On two of a robot's arms, one end of a fixed toothed belt needs something solid to pull against. The same part serves both, so 240 are needed a year.

- It sits on the flat side of an aluminium arm. On the slimmer arm the wall is 6 mm thick, and the belt's middle runs 29 mm from the edge.
- The belt's clamp has two M6 threads, 16 mm apart and 11 mm above the arm's face. Screws through this part draw the clamp up to it.
- Pull: up to 860 N along the arm, reversing to slack thousands of times a day.
- It must come off with a hexagon key when the belt is changed.

A plain block is enough. The belt pulls 11 mm above the arm, so it tries to tip the block over its front edge. With the fixing screws 10 mm behind that edge, 860 N puts about 950 N on the two of them, or 475 N each, modest for M6 in a 6 mm aluminium wall.

The block is 20 mm long, 50 mm wide and 18 mm high. Half its width is 25 mm, inside the 29 mm to the arm's edge. The fixing holes are 36 mm apart, outside the two belt screws, which leaves 3.4 mm of steel between the crossing holes. All four are 6.6 mm clearance holes, so no thread here can wear out.

Bright S235 bar already has good faces, so the part is only sawn to length and drilled against a stop, then tumbled and blackened.

CAD program (build123d, mm):

```python
"""Belt anchor."""

from build123d import *

X = Vector(1, 0, 0)
Z = Vector(0, 0, 1)
CLEAR = {3: 3.4, 4: 4.5, 5: 5.5, 6: 6.6, 8: 9, 10: 11, 12: 13.5, 16: 17.5}
LEAD_IN = 0.5
BELT_BAND = 2
BELT_LIFT = 10
CLAMP_H = 18
PULL_SPAN, PULL_H = 16, BELT_LIFT + BELT_BAND / 2  # the screws pull in line with the belt's cords
ANCHOR_L, ANCHOR_W, ANCHOR_H, ANCHOR_SPAN = 20, 50, CLAMP_H, 36


def spots(points, out):
    """A place on each point, with its z along out."""
    return [Plane(p, z_dir=out).location for p in points]


def on_z(z, pairs):
    return [(x, y, z) for x, y in pairs]


def pair(middle, span):
    return (middle - span / 2, middle + span / 2)


def boss(points, out, d, length, mode=Mode.ADD):
    with Locations(*spots(points, out)):
        Cylinder(d / 2, length, align=(Align.CENTER, Align.CENTER, Align.MIN), mode=mode)


def holes(points, out, d, depth, lead_in=False):
    """Holes into the face that looks along out."""
    boss(points, -out, d, depth, Mode.SUBTRACT)
    if lead_in:
        with Locations(*spots(points, -out)):
            Cone(d / 2 + LEAD_IN, d / 2, LEAD_IN, align=(Align.CENTER, Align.CENTER, Align.MIN), mode=Mode.SUBTRACT)


def outline(corners, radius=0):
    """A closed outline; a third figure on a corner is its own radius."""
    with BuildSketch() as sketch:
        Polygon(*[c[:2] for c in corners], align=None)
        for c in corners:
            if r := c[2] if len(c) > 2 else radius:
                fillet(sketch.vertices().sort_by_distance((*c[:2], 0))[0], r)
    return sketch.sketch


def oblong(u, v, radius=0):
    return outline([(u[0], v[0]), (u[1], v[0]), (u[1], v[1]), (u[0], v[1])], radius)


def plate(plane, sketch, thickness, mode=Mode.ADD):
    extrude(plane * sketch, thickness, dir=plane.z_dir, mode=mode)


ANCHOR_SCREWS = [(-ANCHOR_L / 2, y) for y in pair(0, ANCHOR_SPAN)]

with BuildPart() as part:
    plate(Plane.XY, oblong((-ANCHOR_L, 0), pair(0, ANCHOR_W)), ANCHOR_H)
    holes(on_z(ANCHOR_H, ANCHOR_SCREWS), Z, CLEAR[6], ANCHOR_H)
    holes([(0, y, PULL_H) for y in pair(0, PULL_SPAN)], X, CLEAR[6], ANCHOR_L)

result = part.part
```
